- Job: carries a servo motor on a belt case and lets the belt be tensioned.
- Datum: the driven screw's axis, z up. The motor's axis lies at z = 131.
- Motor: 11 kg and about 230 mm long, 154 mm square flange with corners rounded to 22 mm, 130 mm pilot, four M10 screws on a 165 mm circle.
- Belt case: flat face 166 mm wide, from z = -50 to 242. A small plate on its top can hold an adjusting screw.
- Travel for the belt: at least 2 mm each way in z.
- Depth between motor flange and case: 18 mm at most, or the shaft won't reach its pulley.
- Below: the actuator's body, 78 mm wide, up to z = 39; beside it two straps out to 53 mm from the middle, up to z = 33.
- Belt pull: about 290 N at the rated torque.
- 150 a year.

Motor and case have different screw patterns, and the motor must slide, so a plate goes between them. It is milled from 6061-T6, 12 mm thick, which gives the motor's M10 screws a thread of more than one diameter and stays within the 18 mm.

It is 158 mm wide and 198 high. The 130.1 mm bore locates the motor. Four M8 screws hold the plate to the case through slots near its corners, outside the motor's flange. The slots are 14 mm long and 9 wide, so the plate moves 2 mm each way before the motor's flange meets the screws' washers.

An M6 thread in the top edge takes a jack screw, which draws the motor up and sets the tension before the four screws are tightened. The lower edge is notched to z = 46 over the actuator, with sloping sides that clear the straps even at the lowest setting.

The part in OpenSCAD (millimetres):

```openscad
// Motor plate.

$fn = 96;
eps = 0.01;

CASE_FRONT = 200;
CASE_HALF = 83;
MOTOR_Z = 131;
MOTOR_PLATE_T = 12;
MOTOR_CIRCLE = 165;
MOTOR_PILOT = 130;
MOTOR_SEAT = MOTOR_PILOT + 0.1;
MOTOR_PLATE_TOP = 232;
PLATE_SCREWS = [for (y = [-66, 66], z = [-85, 85]) [y, MOTOR_Z + z]];
JACK_X = CASE_FRONT - MOTOR_PLATE_T / 2;
M6_PITCH = 1;
M6_CORE = 5;
M8_CLEAR = 9;
MOTOR_X = CASE_FRONT - MOTOR_PLATE_T;

function unit(v) = v / norm(v);

// The arc of radius r that rounds corner p between its neighbours a and b.
function rounded(a, p, b, r) =
    let (
        u = unit(a - p),
        v = unit(b - p),
        h = acos(u * v) / 2,
        c = p + unit(u + v) * r / sin(h),
        t = p + u * r / tan(h) - c,
        start = atan2(t[1], t[0]),
        sweep = sign(cross(v, u)) * (180 - 2 * h),
        n = ceil($fn * abs(sweep) / 360)
    )
    [for (k = [0 : n]) c + r * [cos(start + sweep * k / n), sin(start + sweep * k / n)]];

// A polygon of corners [x, y, radius].
module outline(corners) {
    n = len(corners);
    xy = [for (c = corners) [c[0], c[1]]];
    polygon([
        for (i = [0 : n - 1])
            each rounded(xy[(i + n - 1) % n], xy[i], xy[(i + 1) % n], corners[i][2])
    ]);
}

// An upright slot, length over all.
module slot(length, d) {
    hull()
        for (y = [-1, 1])
            translate([0, y * (length - d) / 2])
                circle(d = d);
}

// A hole down from the origin.
module hole(d, depth) {
    translate([0, 0, -depth])
        cylinder(d = d, h = depth + eps);
}

// Blind M6 thread, drilled three pitches deeper.
module tapped_m6(depth) {
    hole(6, depth);
    hole(M6_CORE, depth + 3 * M6_PITCH);
}

half = [[42, 46, 7], [56, 34, 4], [CASE_HALF - 4, 34, 6], [CASE_HALF - 4, MOTOR_PLATE_TOP, 6]];

module plate() {
    difference() {
        translate([MOTOR_X, 0, 0])
            rotate([90, 0, 90])
                difference() {
                    linear_extrude(MOTOR_PLATE_T)
                        outline(concat(half, [for (i = [3 : -1 : 0]) [-half[i][0], half[i][1], half[i][2]]]));

                    // motor pilot, chamfered at the mouth
                    translate([0, MOTOR_Z, -eps]) {
                        cylinder(d = MOTOR_SEAT, h = MOTOR_PLATE_T + 2 * eps, $fn = 240);
                        cylinder(r1 = MOTOR_SEAT / 2 + 1 + eps, r2 = MOTOR_SEAT / 2 - eps, h = 1 + 2 * eps, $fn = 240);
                    }

                    // motor screws
                    translate([0, MOTOR_Z, -eps])
                        for (a = [45 : 90 : 315])
                            rotate(a)
                                translate([MOTOR_CIRCLE / 2, 0, 0])
                                    cylinder(d = 10, h = MOTOR_PLATE_T + 2 * eps);

                    // to tension the belt
                    for (p = PLATE_SCREWS)
                        translate([p[0], p[1], -eps])
                            linear_extrude(MOTOR_PLATE_T + 2 * eps)
                                slot(14, M8_CLEAR);
                }

        translate([JACK_X, 0, MOTOR_PLATE_TOP])
            tapped_m6(20);
    }
}

plate();
```
